This piece carries a hose holder on the flat side of a robot's forearm. The forearm offers two M8 tapped holes, 110 mm apart on a line along the arm. The holder is a block 60 mm long, centred between them, with a flat back that ends 10 mm above that line and has two M6 tapped holes 34 mm apart on it. Its back must stand 12 mm off the forearm, and the hose's centre lies 68 mm below the line. The hose can pull 300 N outward. Integrators who don't use a hose should be able to take the holder off as one unit from outside. We build 60 robots a year.

A bar that reaches past both ends of the holder leaves the M8 screws in the open. It is 136 × 30 × 12 mm. Two M6 screws go in from its back, with heads sunk 7 mm so that the bar lies flat on the arm, and hold the block before the unit is mounted.

Pulled outward, the holder pries about the top of its back, 10 mm above the screw line. The M6 screws get 300 × 78 / 10 = 2,340 N, or 1,170 N each. Each M6 sits 38 mm from its M8, so the bar is bent with at most 1,170 × 38 = 44,500 Nmm. At the sunk heads, counting only 19 mm of width, the stress is about 100 MPa, low for 6061-T6.

Milling from flat bar gives the outline and the holes from both faces. Powder coating finishes it.

CAD program (build123d, mm):

```python
"""Foot bar."""

import math
from dataclasses import dataclass, replace
from build123d import *

SHOULDER_X, SHOULDER_Z = 262, 785  # axis 2 from the middle of the foot
LINK = 1150  # axis 2 to axis 3
LEAN = 20.5
RAISE = 21
HERE = Location()  # base and column
SHO = Pos(SHOULDER_X, 0, SHOULDER_Z)  # the column, seen from axis 2
LNK = SHO * Rot(0, -90 - LEAN, 0)  # x up the link, z to its back
ARM = Pos((LNK * Pos(LINK, 0, 0)).position) * Rot(0, -RAISE, 0)  # x along the forearm, from axis 3
PITCH = {3: 0.5, 4: 0.7, 5: 0.8, 6: 1, 8: 1.25, 10: 1.5, 12: 1.75, 14: 1.5, 16: 2, 30: 1.5}  # coarse, but for the plugs' M14 and M30
TAP_DRILL = {3: 2.5, 4: 3.3, 5: 4.2, 6: 5, 8: 6.8, 10: 8.5, 12: 10.2, 14: 12.5, 16: 14, 30: 28.5}
CLEARANCE = {3: 3.4, 4: 4.5, 5: 5.5, 6: 6.6, 8: 9, 10: 11, 12: 13.5, 16: 17.5}
COUNTERBORE = {4: 8, 5: 10, 6: 11, 8: 15, 10: 18, 12: 20, 16: 26}
HEADS = {  # across, high, key
    "ISO4762": {4: (7, 4, 3), 5: (8.5, 5, 4), 6: (10, 6, 5), 8: (13, 8, 6), 10: (16, 10, 8), 12: (18, 12, 10), 16: (24, 16, 14)},
    "ISO7380": {3: (5.7, 1.65, 2), 4: (7.6, 2.2, 2.5), 5: (9.5, 2.75, 3), 6: (10.5, 3.3, 4), 8: (14, 4.4, 5)},
    "ISO10642": {8: (17.9, 4.95, 5)},
}
DRILL_POINT = 140
AXES = {"+X": (1, 0, 0), "-X": (-1, 0, 0), "+Y": (0, 1, 0), "-Y": (0, -1, 0), "+Z": (0, 0, 1), "-Z": (0, 0, -1)}


def facing(way, x=0, y=0, z=0, turn=0):
    """A place whose own z points that way, turned about it."""
    return Location(Plane((x, y, z), (0, 1, 0) if "X" in way else (1, 0, 0), AXES[way])) * Rot(0, 0, turn)


def polar(radius, angle):
    return radius * math.cos(math.radians(angle)), radius * math.sin(math.radians(angle))


def spots(at, points):
    return [at * Pos(*point) for point in points]


def ring(at, radius, count, start=0):
    return spots(at, [polar(radius, start + 360 * k / count) for k in range(count)])


def rounded_box(x0, x1, y0, y1, r):
    return [(x1 - r, y0 + r, r), (x1 - r, y1 - r, r), (x0 + r, y1 - r, r), (x0 + r, y0 + r, r)]


def wrapped(circles, inset=0):
    """A line drawn anticlockwise round circles (x, y, r); one with a negative r dents it. For each arc: x, y, r, first angle, sweep."""
    circles = [(x, y, r - inset) for x, y, r in circles]
    leave = [math.degrees(math.atan2(y1 - y0, x1 - x0) - math.acos((r0 - r1) / math.hypot(x1 - x0, y1 - y0)))
             for (x0, y0, r0), (x1, y1, r1) in zip(circles, circles[1:] + circles[:1])]
    return [(x, y, r, leave[k - 1], (leave[k] - leave[k - 1]) % 360 - 360 * (r < 0)) for k, (x, y, r) in enumerate(circles)]


def outline(circles, inset=0):
    if len(circles) == 1:
        x, y, r = circles[0]
        return Face(Wire.make_circle(r - inset, Plane((x, y, 0), (1, 0, 0), (0, 0, 1))))
    arcs = [[Vector(x, y) + Vector(*polar(r, first + sweep * t)) for t in (0, 0.5, 1)] for x, y, r, first, sweep in wrapped(circles, inset)]
    return Face(Wire([edge for k, arc in enumerate(arcs) for edge in (Edge.make_line(arcs[k - 1][2], arc[0]), Edge.make_three_point_arc(*arc))]))


def section(points, plane=Plane.XZ):
    return plane * Face(Wire.make_polygon(points))


def spun(at, points):
    """A body of revolution about the z of at, from (radius, z) corners."""
    return Solid.revolve(section(points), 360, Axis.Z).moved(at)


@dataclass
class Holes:
    """Like holes: drilled, reamed, or tapped to depth. seat: a flat counterbore (diameter, height) that ends at the place. above: metal over the place. sink: a countersink."""

    name: str
    places: list
    d: float
    depth: float
    kind: str = "drill"
    seat: tuple = None
    above: float = 0
    sink: float = 0
    angle: float = DRILL_POINT
    past: float = 2  # the drill goes so much deeper than the reamer

    @property
    def drill(self):
        return {"drill": self.d, "tap": TAP_DRILL.get(self.d), "ream": self.d - 0.2}[self.kind]

    @property
    def drilled(self):
        return self.depth + {"drill": 0, "tap": 2 * PITCH.get(self.d, 0), "ream": self.past}[self.kind]

    @property
    def point(self):
        return self.drill / 2 / math.tan(math.radians(self.angle / 2))

    def solids(self):
        wall = [(self.seat[0] / 2, self.seat[1]), (self.seat[0] / 2, 0), (self.d / 2, 0)] if self.seat else [(self.d / 2, self.above)]
        wall = [(self.sink / 2 + 0.5, 0.5), (self.d / 2, (self.d - self.sink) / 2)] if self.sink else wall
        wall += [(self.d / 2, -self.depth)] + [(self.drill / 2, -self.depth), (self.drill / 2, -self.drilled)] * (self.kind != "drill")
        hole = spun(HERE, [(0, wall[0][1]), *wall, (0, -self.drilled - self.point)])
        return [hole.moved(place) for place in self.places]

    def threads(self):
        return [{"male": False, "d": self.d, "pitch": PITCH[self.d], "from": list(p.position), "to": list((p * Pos(0, 0, -self.depth)).position)}
                for p in self.places if self.kind == "tap"]


def cut(features):
    """Takes machined features off the piece that is being built: faces and seats, then holes."""
    for holes in (False, True):
        if solids := [solid for feature in features if isinstance(feature, Holes) == holes for solid in feature.solids()]:
            add(solids, mode=Mode.SUBTRACT)


def seen_from(piece, places):
    return [piece.inverse() * place for place in places]


@dataclass
class Screws:
    """Like screws, each at the face that its head bears on; grip: from there to the thread."""

    name: str
    places: list
    m: int
    length: float
    grip: float
    standard: str = "ISO4762"

    def __getitem__(self, some):
        return replace(self, places=self.places[some])

    def clear(self, piece=HERE, sunk=0, start=0, through=None):
        """Their clearance holes in the piece that stands there."""
        return Holes(self.name, seen_from(piece, [p * Pos(0, 0, -start) for p in self.places]), CLEARANCE[self.m], (through or self.grip - start) + 1,
                     seat=(max(COUNTERBORE[self.m], math.ceil(HEADS[self.standard][self.m][0] + 1)), sunk) if sunk else None,
                     sink=HEADS[self.standard][self.m][0] * (self.standard == "ISO10642"))

    def tapped(self, piece=HERE, above=0, wall=0):
        """Their tapped holes; wall: they go through one so thick."""
        depth = max(self.length - self.grip + 1.5 * PITCH[self.m], wall + 2 * PITCH[self.m])
        return Holes(self.name, seen_from(piece, [p * Pos(0, 0, -self.grip) for p in self.places]), self.m, math.ceil(depth), "tap", above=above)


ARM_HALF = 110
HOLDER_X = 340
FOOT_BAR, FOOT_BAR_Z, FOOT_BAR_PITCH = (136, 30, 12), 190, 110
FOOT_BAR_FACE = ARM * facing("-Y", HOLDER_X, -ARM_HALF, FOOT_BAR_Z)
FOOT_BAR_SCREWS = Screws("Foot bar screw", ring(FOOT_BAR_FACE * Pos(0, 0, FOOT_BAR[2]), FOOT_BAR_PITCH / 2, 2), 8, 25, FOOT_BAR[2])
HOLDER_SCREWS = Screws("Holder screw", ring(FOOT_BAR_FACE * facing("-Z", z=7), 17, 2), 6, 16, FOOT_BAR[2] - 7)
FOOT_BAR_OUTLINE = rounded_box(-FOOT_BAR[0] / 2, FOOT_BAR[0] / 2, -FOOT_BAR[1] / 2, FOOT_BAR[1] / 2, 6)
FOOT_BAR_CUTS = [FOOT_BAR_SCREWS.clear(FOOT_BAR_FACE), HOLDER_SCREWS.clear(FOOT_BAR_FACE, sunk=7)]
circles = FOOT_BAR_OUTLINE
thickness = FOOT_BAR[2]
cuts = FOOT_BAR_CUTS

with BuildPart() as piece:
    extrude(outline(circles), thickness)
    cut(cuts)

result = piece.part
```
